Design the cover that closes the underside of a vacuum pump's die-cast base. Behind it lie 220 V wiring, a switch and a capacitor, which fingers must not reach. A repairer takes it off with a screwdriver.

Dimensions are from the centre of the opening, at the level of the post ends.

- The opening measures 148.5 × 140.5 mm, with corners of 3 mm radius at most.
- Six posts, 8 mm across and tapped M4, stand at (±66, ±62) and (±66, 0). The cover bears on their ends.
- The four corner screws also hold rubber feet, which press up on the cover with 14 to 19 N each.
- Between the corner legs, the side walls end 1 mm below the posts.
- Screw heads inside come within 0.4 mm of the post ends.
- The base is earthed, and exposed metal must be too.
- It is used in dry rooms at 5 to 40 °C. Yearly need: 3,000.

Only 0.4 mm is free under the lowest screw heads, too little for inward ribs there. A flat blank does the job, laser cut from galvanised steel sheet with no forming tool. The zinc is enough protection in a dry room, and it conducts, so the two middle screws earth the plate.

The sheet is 1 mm thick and so finishes level with the lower edge of the side walls. Each foot presses it straight against a post, so the pump's weight hardly bends it.

The outline is 147.5 × 139.5 mm, which leaves 0.5 mm all round in the opening. The six holes are 5 mm for M4 screws and allow the same 0.5 mm of shift, enough to take up small errors in the cast posts.  Corners of 4 mm radius clear the tighter corners of the casting. There are no other openings, because mains parts lie directly behind the sheet.

The model, in OpenSCAD:

```openscad
// Bottom plate. The centre of the opening is at x = 26.5, y = 0.
// z = 0 is the outer face; the face at z = 1 bears on the posts.

$fn = 96;

base_x = 26.5;
base_l = 154;
base_w = 146;
base_wall = 2.5;
plate_t = 1;
feet = [for (i = [-1, 1], j = [-1, 1]) [base_x + i * (base_l / 2 - 11), j * (base_w / 2 - 11)]];
plate_hole = 5;
plate_size = [base_l - 2 * base_wall - 1.5, base_w - 2 * base_wall - 1.5];
plate_r = 4;
plate_screws = [for (i = [-1, 1]) [base_x + i * (base_l / 2 - 11), 0]];

linear_extrude(plate_t)
    difference() {
        translate([base_x, 0])
            offset(r = plate_r)
                square([plate_size.x - 2 * plate_r, plate_size.y - 2 * plate_r], center = true);
        for (p = concat(feet, plate_screws))
            translate(p)
                circle(d = plate_hole);
    }
```
